- Holds the driver's emergency stop beside his thigh, on the inner side of a sloping cockpit rail.
- Datum: the rail's axis. The rail is a steel tube 48.3 mm across with a 2.9 mm wall.
- The button needs a 22.5 mm hole in a flat panel, centred 66 mm from the datum. Its base is 30 mm across, its head 40 mm, and the contact block behind 36 mm.
- Load: a slap of 300 N square to the panel.
- The driver's leg may brush against it, so no sharp corners.
- Indoors; 20 a year.

A flat plate welded edge-on to the rail is enough, so it is laser cut from 6 mm S235, which welds to the tube, and tumbled to take off the edges.

The slap acts 42 mm from the tube's surface: 300 × 42 = 12.6 N·m. At the root about 66 mm of plate is left between the rounded corners, so the stress is 12,600 / (66 × 6² / 6) = 32 MPa.

The plate tapers from 80 mm at the rail, where the moment is greatest, to 56 mm at the tip. It ends 28 mm past the button's centre, which leaves 17 mm of metal beyond the hole and covers the button's base. All corners are rounded to 6 mm for the driver's leg. Between the button's head and the rail 22 mm stay free for the fingers that pull it out again.

The model, in CadQuery:

```python
"""Stop tab. x runs out from the axis of its rail, which lies along y at half the plate's thickness, z = 3; the button's base sits on the face at z = 6."""

import cadquery as cq

TUBE_D = 48.3
STOP_REACH = 66
STOP_TAB_T = 6
PANEL_HOLE = 22.5

tip = STOP_REACH + 28
tab = (
    cq.Workplane("XY")
    .polyline([(TUBE_D / 2, -40), (tip, -28), (tip, 28), (TUBE_D / 2, 40)])
    .close()
    .extrude(STOP_TAB_T)
    .edges("|Z")
    .fillet(6)
    .faces(">Z")
    .workplane(origin=(STOP_REACH, 0, 0))
    .hole(PANEL_HOLE)
)

result = tab
```
